This inner frame holds a servo's works together so that they run before the case is closed. Datum: centre of the case's underside, x along, z up; mm.

- Motor 4.05 × 8.1, x 3.85, top z 10.5, from below. Its pinion: radius 0.9, to z 12.65.
- Potentiometer 5.6 × 2.2, x −3.8, top z 10.5, from above; flat 2.45 toward +x; three pins at y 2.05, pitch 1.
- Steel pin 0.6 × 8, length ±0.1, x 0.1, top z 16.95. Gear on it: radius 3.2, underside z 10.8.
- All three centres within 0.02.
- Case inside: 15.39 × 7.09 at z 10.5, where corner bosses begin. Screws 0.8 at (±7, ±2.85) pass freely.
- Board top z 1.8, notched to radius 0.9 round the screws; base pads z 1.0, each with a crush pip 0.4 across and 0.14 high, at (±6.49, ±2.34).
- Attached lead: three 0.6 cores side by side, rising at x 6.9; keep it off the pinion and relieve its joints.

Side loads: 2 N at the potentiometer, 1 N at the pin. Dry air; 200,000 a year.

Three centres within 0.02 mm are the hard part. I mould the frame in PA6, with potentiometer pocket and pin hole in the same mould half, and plan to correct the core pins after the first shots.

Motor and potentiometer seats are 0.08 mm clear on the radius, with four crush ribs biting 0.04 mm to centre the bodies. The motor stops against half a lip on the +x side only, because the gear sweeps to x 3.3 on the other. The pin hole is 0.56 mm, a 0.04 mm press, with 0.15 mm spare depth for the pin's length.

The 0.7 mm deck has ribs that grip the case. Four corner legs meet the board at z 1.8. Their feet pass its notches and end 0.1 mm above the pads, where they crush the pips by 0.04 mm. The pips give way at a few newtons, so the feet back the deck but carry hardly any screw load.

The lead is laid into a notch open to the deck's end and glued there. A guard 2.2 mm high stands between it and the pinion.

The part in build123d (millimetres):

```python
"""Carrier."""

import math
from build123d import *

CASE_L = 16.7
CASE_W = 8.4
DRAFT = 0.5
WALL = 0.6
ROOM_L = CASE_L - 2 * WALL
ROOM_W = CASE_W - 2 * WALL
SEAM_Z = 4.1  # the screws draw the shell's rim hard onto the base
LEAD_IN = 0.1
STAGES = [(0.15, 9, 41), (0.15, 10, 42), (0.2, 9, 30), (0.2, 9, 30)]
CENTRES = [module * (pinion + wheel) / 2 for module, pinion, wheel in STAGES]
OUTPUT_X = -3.8
PIN_X = OUTPUT_X + CENTRES[3]
MOTOR_X = PIN_X + CENTRES[0]
FIRST_Z = 10.8
END_PLAY = 0.1  # at each face of each gear
PIN_D, PIN_L, PIN_BOSS_D = 0.6, 8, 1.8
PIN_TOP_Z, PIN_SPARE = 16.95, 0.15  # pressed to this height; it is ordered to within 0.1 of its length, which the hole's spare depth takes up
PIN_Z = PIN_TOP_Z - PIN_L
SHAFT_PRESS, SLIP = 0.04, 0.02  # the pin's press, on the diameter, which stays tight while the bore keeps within 0.03 either way; and the gap behind the lead in its notch
MOTOR_D = 4.05
POT_D, POT_H, POT_FLAT, POT_PIN_Y = 5.6, 2.2, 2.45, 2.05
TERMINAL_D = 0.3
DECK_Z, DECK_T, DECK_L, DECK_W = 10.5, 0.7, 15.1, 6.9
DECK_UNDER = DECK_Z - DECK_T
SLEEVE_L, POT_LEDGE_D, PIN_PAD_D = 4, 4.5, 1.4
LIP_R, LIP_H = 1.3, 0.6
SEAT_GAP, RIB_R, RIB_BITE, SEAT_RIBS, RIB_START = 0.08, 0.25, 0.04, 4, 0.4
DECK_RIB_X, DECK_RIB_Y = 5.2, 2.05
LEG_R = 1.25
FOOT_R = 0.85
FOOT_GAP = 0.1
GRIP_W = 1.85
GUARD_X, GUARD_W, GUARD_H = MOTOR_X + 1.85, 2.6, 2.2
BOARD_Z = 1.4
BOARD_T = 0.4
BOARD_TOP = BOARD_Z + BOARD_T
WIRE_HOLE_PITCH = 1
SCREW_X, SCREW_Y, NOTCH_R = 7, 2.85, 0.5
PAD_Z = 1
CORE_D = 0.6
LEAD_X = 6.9
DOWNWARD = [0, 0, -1]
UP = (Align.CENTER, Align.CENTER, Align.MIN)
DOWN = (Align.CENTER, Align.CENTER, Align.MAX)


def level(z):
    return Plane.XY.offset(z)


def sector(inner_r, outer_r, start, sweep):
    with BuildSketch(mode=Mode.PRIVATE) as ring:
        with BuildLine():
            outer = CenterArc((0, 0), outer_r, start, sweep)
            inner = CenterArc((0, 0), inner_r, start, sweep)
            Line(outer @ 0, inner @ 0)
            Line(outer @ 1, inner @ 1)
        make_face()
    return ring.sketch


def corner_patches(radius):
    """Four patches, each round a screw and running out beyond its corner of the case."""
    size = 4 * radius + 2 * WALL
    with BuildSketch(mode=Mode.PRIVATE) as patches:
        with GridLocations(2 * (SCREW_X - radius) + size, 2 * (SCREW_Y - radius) + size, 2, 2):
            RectangleRounded(size, size, radius)
    return patches.sketch


def lean(z):
    """How far the shell's walls have drawn in at that height."""
    return (z - SEAM_Z) * math.tan(math.radians(DRAFT))


def seat_ribs(diameter):
    """The crush ribs of a seat for a body of that diameter."""
    with BuildSketch(mode=Mode.PRIVATE) as ribs:
        with PolarLocations(diameter / 2 - RIB_BITE + RIB_R, SEAT_RIBS, start_angle=180 / SEAT_RIBS):
            Circle(RIB_R)
    return ribs.sketch


def d_outline(radius, flat):
    """A circle with a flat toward +x."""
    with BuildSketch(mode=Mode.PRIVATE) as outline:
        Circle(radius)
        with Locations((flat + radius, 0)):
            Rectangle(2 * radius, 2 * radius, mode=Mode.SUBTRACT)
    return outline.sketch


# The gear deck, with seats for motor, potentiometer and gear pin. It is pressed into the shell up to the screw bosses, and the screws pass it freely
with BuildPart() as carrier:
    rib_inset = lean(DECK_Z) + RIB_R - RIB_BITE
    with BuildSketch(level(DECK_Z)):
        Rectangle(DECK_L, DECK_W)
        with GridLocations(2 * DECK_RIB_X, ROOM_W - 2 * rib_inset, 2, 2):
            Circle(RIB_R)
        with GridLocations(ROOM_L - 2 * rib_inset, 2 * DECK_RIB_Y, 2, 2):
            Circle(RIB_R)
        add(corner_patches(NOTCH_R), mode=Mode.SUBTRACT)
        # The lead is laid into this notch from the side, and a dab of glue there and on the motor's sleeve keeps a pull off its solder joints
        with Locations((LEAD_X - CORE_D / 2 - SLIP, 0)):
            RectangleRounded(4 * CORE_D, GRIP_W, CORE_D / 2, align=(Align.MIN, Align.CENTER), mode=Mode.SUBTRACT)
        chamfer([v for v in vertices() if v.X > LEAD_X and abs(v.Y) < GRIP_W / 2 + LEAD_IN], 2 * LEAD_IN)
    extrude(amount=-DECK_T)

    # The board lies against the ends of four legs; their feet set it by its corner notches, and back the deck against a push on the horn
    with BuildSketch(level(DECK_UNDER)):
        add(corner_patches(LEG_R))
        Rectangle(DECK_L, DECK_W, mode=Mode.INTERSECT)
        add(corner_patches(NOTCH_R), mode=Mode.SUBTRACT)
    extrude(amount=BOARD_TOP - DECK_UNDER, taper=DRAFT)
    leg_ends = carrier.faces().group_by(Axis.Z)[0]
    with BuildSketch(level(BOARD_TOP)):
        add([end.moved(Pos(Z=-BOARD_TOP)) for end in leg_ends])
        add(corner_patches(FOOT_R), mode=Mode.INTERSECT)
    extrude(amount=BOARD_TOP - PAD_Z - FOOT_GAP, dir=DOWNWARD)

    # The potentiometer is pressed from above onto a ledge, and the motor from below against a lip; both end flush with the deck
    sleeve_r, pocket_r, ledge_z, mouth_z = MOTOR_D / 2 + SEAT_GAP, POT_D / 2 + SEAT_GAP, DECK_Z - POT_H, DECK_Z - SLEEVE_L
    with Locations((MOTOR_X, 0, DECK_Z)):
        Cylinder(MOTOR_D / 2 + WALL, SLEEVE_L, align=DOWN)
    with Locations((OUTPUT_X, 0, DECK_Z)):
        Cylinder(POT_D / 2 + WALL, POT_H + WALL, align=DOWN)
    with Locations((PIN_X, 0, DECK_Z)):
        Box(2 * (CENTRES[0] - sleeve_r) - WALL, PIN_BOSS_D, DECK_Z - PIN_Z + PIN_SPARE + WALL, align=DOWN)
    with Locations((MOTOR_X, 0, mouth_z)):
        Cylinder(sleeve_r, SLEEVE_L, align=UP, mode=Mode.SUBTRACT)
        Cone(sleeve_r + 2 * LEAD_IN, sleeve_r, 3 * LEAD_IN, align=UP, mode=Mode.SUBTRACT)
    with BuildSketch(level(DECK_Z)):
        with Locations((MOTOR_X, 0)):
            add(seat_ribs(MOTOR_D))
    extrude(amount=RIB_START - SLEEVE_L)
    with BuildSketch(level(DECK_Z)):
        with Locations((MOTOR_X, 0)):
            add(sector(LIP_R, MOTOR_D / 2 + WALL, -90, 180))
    extrude(amount=LIP_H)
    with BuildSketch(level(DECK_Z)):
        with Locations((OUTPUT_X, 0)):
            add(d_outline(pocket_r, POT_FLAT + SEAT_GAP / 2))
    extrude(amount=-POT_H, mode=Mode.SUBTRACT)
    with BuildSketch(level(ledge_z)):
        with Locations((OUTPUT_X, 0)):
            add(seat_ribs(POT_D))
    extrude(amount=POT_H - RIB_START)
    with BuildSketch(level(ledge_z)):
        with Locations((OUTPUT_X, 0)):
            Circle(POT_LEDGE_D / 2)
        with Locations((OUTPUT_X, POT_PIN_Y)):
            SlotCenterToCenter(2 * WIRE_HOLE_PITCH, 2.5 * TERMINAL_D)
    extrude(amount=-WALL, mode=Mode.SUBTRACT)

    pad_z, pin_r = FIRST_Z - END_PLAY, (PIN_D - SHAFT_PRESS) / 2
    with Locations((PIN_X, 0, pad_z)):
        Cylinder(PIN_PAD_D / 2, pad_z - DECK_Z, align=DOWN)
        Hole(pin_r, pad_z - PIN_Z + PIN_SPARE)
        Cone(pin_r, pin_r + LEAD_IN, 2 * LEAD_IN, align=DOWN, mode=Mode.SUBTRACT)
    # The guard keeps the lead off the motor pinion
    with BuildSketch(level(DECK_Z + LIP_H)):
        with Locations((GUARD_X, 0)):
            SlotOverall(GUARD_W, DECK_T, rotation=90)
    extrude(amount=GUARD_H - LIP_H, taper=DRAFT)

result = carrier.part
```
